The yoke of a test turntable has two uprights on one horizontal member, which sits on a turning hub. You're designing that member. Datum: hub axis and hub face.
- Hub: face Ø141, pilot Ø60 standing 3 proud with a 46 bore, six M5 threads on Ø125 from 30°, and a 5 mm dowel on the same circle at 120°, 6 proud.
- Uprights: 16 thick, 120 wide, inner faces at ±164. M6 threads in their feet at ±18 and ±42 across; the outer two also have Ø8 reamed mouths. Either must come off alone, sliding outwards, and return to its place.
- Gussets inside the uprights, their feet 40 long and 120 wide: M4 screws at ±133, by ±16 and ±48.
- Cables: Ø7.5 and Ø4.5 to each side, from the hub's bore to ±193, protected.
- Covers leave 455 × 120 at the ends.
- Each upright brings 200 N. Accuracy depends on stiffness. 40 a year.

It is milled from 19 mm 6061. From the hub's edge to the upright's middle is 101 mm, so 200 N gives 20 N m and about 3 MPa, with a lean near 50 arcsec, equal on both sides. Thickness is there for stiffness.

The beam is 120 wide and 453 long. Two of the hub screws lie at ±62.5 across, outside that width, so the middle swells to Ø141.

Cables come up through a 56 × 18 slot and run in a channel 18 wide and 410 long, which passes under the uprights' feet. Its floor is 5.5 thick. A recess 1.5 deep takes a flush cover strip.

A Ø60 pilot centres the beam; the dowel has a radial slot, so it only sets the angle. Each upright gets two M6 screws and two reamed Ø8 holes for shoulder screws, all from below. With them and the gusset's screws in the upright out, nothing on the beam stands in the way of sliding it off but its cables, which rise 13 mm outside the foot: free them at their upper ends and draw them back under it first.

The model, in FreeCAD:

```python
"""Cross beam."""

import math
import FreeCAD as App
import Part
from FreeCAD import Vector

DOWEL_PLAY, DOWEL_FLOAT = 0.02, 2  # of a dowel across its slot and along it; the slot points at the pilot or dowel that locates the piece
LEAD = 0.5  # lead-in chamfer
BREAK = 0.3  # broken edge
THREAD_PITCH = {2.5: 0.45, 3: 0.5, 4: 0.7, 5: 0.8, 6: 1}  # ISO 261 coarse
CLEARANCE = {2.5: 2.9, 3: 3.4, 4: 4.5, 5: 5.5, 6: 6.6}  # ISO 273 medium
COUNTERBORE = {3: 6, 4: 8, 5: 9.5, 6: 11}
SHOULDER_D = 8
SHOULDER_HEAD = 13
RECESS = 3.5
NECK_PILOT = 60
BEAM_T = 19
WIDTH = 120
BULGE_D = 141
BEAM_PCD = 125
STRIP_L, STRIP_W, STRIP_T, STRIP_R, STRIP_PLAY = 247, 30, 1.5, 3, 0.2
STRIP_SCREWS = [(75 * (k - 1.5), y) for y in (-12, 12) for k in range(4)]
CHANNEL_L, CHANNEL_W, CHANNEL_FLOOR, CABLE_SLOT = 410, 18, 5.5, 56
ARM_X, ARM_T = 164, 16
ARM_FACE = ARM_X + ARM_T
ARM_SCREWS, ARM_FITTED, FITTED_SINK = (-18, 18), (-42, 42), 6
GUSSET_SCREW = 31
GUSSET_ROWS = (-48, -16, 16, 48)
COVER_T = 1.5
COVER_LEG = 65
BEAM_L, BEAM_END = 2 * (ARM_X + COVER_LEG - COVER_T - 1), WIDTH - 1.2  # its ends clear the welded covers
UP, DOWN = Vector(0, 0, 1), Vector(0, 0, -1)


def polar(r, angle):
    return r * math.cos(math.radians(angle)), r * math.sin(math.radians(angle))


def circle(pcd, count, start=0):
    return [polar(pcd / 2, start + 360 * k / count) for k in range(count)]


def on_top(z, points):
    return [(Vector(x, y, z), DOWN) for x, y in points]


def under(z, points):
    return [(Vector(x, y, z), UP) for x, y in points]


def bored(d, places, depth):
    """Cylinders that go into the part from the holes' mouths."""
    return [Part.makeCylinder(d / 2, depth, mouth, way) for mouth, way in places]


def counterbored(m, places, depth):
    return bored(CLEARANCE[m], places, depth) + bored(COUNTERBORE[m], places, m + 0.5)


def tapped(m, places, depth):
    """The tapping drill goes three pitches past a blind thread."""
    pitch = THREAD_PITCH[m]
    return bored(m, places, depth) + bored(m - pitch, places, depth + 3 * pitch)


def slot(length, width, height, z=0):
    """An upright slot along x, with its overall length."""
    r = width / 2
    x = length / 2 - r
    outline = Part.Wire([
        Part.LineSegment(Vector(-x, -r, z), Vector(x, -r, z)).toShape(),
        Part.Arc(Vector(x, -r, z), Vector(x + r, 0, z), Vector(x, r, z)).toShape(),
        Part.LineSegment(Vector(x, r, z), Vector(-x, r, z)).toShape(),
        Part.Arc(Vector(-x, r, z), Vector(-x - r, 0, z), Vector(-x, -r, z)).toShape(),
    ])
    return Part.Face(outline).extrude(Vector(0, 0, height))


def upright_edges(shape):
    middle = shape.BoundBox.Center.z
    return [e for e in shape.Edges if abs(e.CenterOfMass.z - middle) < 0.01]


ARM_MIDDLE = ARM_X + ARM_T / 2
BEAM_HOLES = counterbored(5, on_top(BEAM_T, circle(BEAM_PCD, 6, 30)), BEAM_T)
BEAM_STRIP_THREADS = tapped(2.5, on_top(BEAM_T - STRIP_T, STRIP_SCREWS), 5.5)
BEAM_GUSSET_THREADS = tapped(4, on_top(BEAM_T, [(s * (ARM_X - GUSSET_SCREW), y) for s in (1, -1) for y in GUSSET_ROWS]), 8.5)
BEAM_ARM_HOLES = counterbored(6, under(0, [(s * ARM_MIDDLE, y) for s in (1, -1) for y in ARM_SCREWS]), BEAM_T)
FITTED_PLACES = under(0, [(s * ARM_MIDDLE, y) for s in (1, -1) for y in ARM_FITTED])
BEAM_FITTED_WELLS = bored(SHOULDER_HEAD + 1, FITTED_PLACES, FITTED_SINK)
BEAM_FITTED_HOLES = bored(SHOULDER_D, FITTED_PLACES, BEAM_T)  # with these and an upright's other screws out, it slides off outwards


def beam_blank():
    side = [(BEAM_L / 2, BEAM_END / 2), (ARM_FACE, WIDTH / 2), (-ARM_FACE, WIDTH / 2), (-BEAM_L / 2, BEAM_END / 2)]
    corners = [Vector(x, y, 0) for x, y in side + [(-x, -y) for x, y in side]]
    blank = Part.Face(Part.makePolygon(corners + corners[:1])).extrude(Vector(0, 0, BEAM_T))
    blank = blank.fuse(Part.makeCylinder(BULGE_D / 2, BEAM_T)).removeSplitter()
    return blank.makeFillet(12, [e for e in upright_edges(blank) if abs(e.CenterOfMass.x) < BULGE_D / 2])  # the cutter's radius


def make_cross_beam():
    beam = beam_blank()

    # the strip lies flush
    length, width = STRIP_L + 2 * STRIP_PLAY, STRIP_W + 2 * STRIP_PLAY
    strip = Part.makeBox(length, width, STRIP_T, Vector(-length / 2, -width / 2, BEAM_T - STRIP_T))
    beam = beam.cut(strip.makeFillet(STRIP_R + STRIP_PLAY, upright_edges(strip)))

    beam = beam.cut(slot(CHANNEL_L, CHANNEL_W, BEAM_T, CHANNEL_FLOOR))  # cable channel into both legs
    beam = beam.cut(slot(CABLE_SLOT, CHANNEL_W, BEAM_T))

    # recess for the hub's pilot
    beam = beam.cut(Part.makeCylinder(NECK_PILOT / 2, RECESS))
    beam = beam.cut(Part.makeCone(NECK_PILOT / 2 + LEAD, NECK_PILOT / 2, LEAD))

    for holes in (BEAM_HOLES, BEAM_STRIP_THREADS, BEAM_GUSSET_THREADS, BEAM_ARM_HOLES, BEAM_FITTED_WELLS, BEAM_FITTED_HOLES):
        for hole in holes:
            beam = beam.cut(hole)

    # the pilot centres the beam, and the dowel only clocks it
    width = 5 + DOWEL_PLAY
    dowel_slot = slot(DOWEL_FLOAT + width, width, 7)
    dowel_slot.translate(Vector(BEAM_PCD / 2, 0, 0))
    dowel_slot.rotate(Vector(0, 0, 0), Vector(0, 0, 1), 120)
    beam = beam.cut(dowel_slot).removeSplitter()
    dowel = Vector(*polar(BEAM_PCD / 2, 120), 0)
    mouth = [e for e in beam.Edges if e.CenterOfMass.distanceToPoint(dowel) < 4 and abs(e.CenterOfMass.z) < 0.01]
    return beam.makeChamfer(BREAK, mouth)


result = make_cross_beam()
Part.show(result)
```
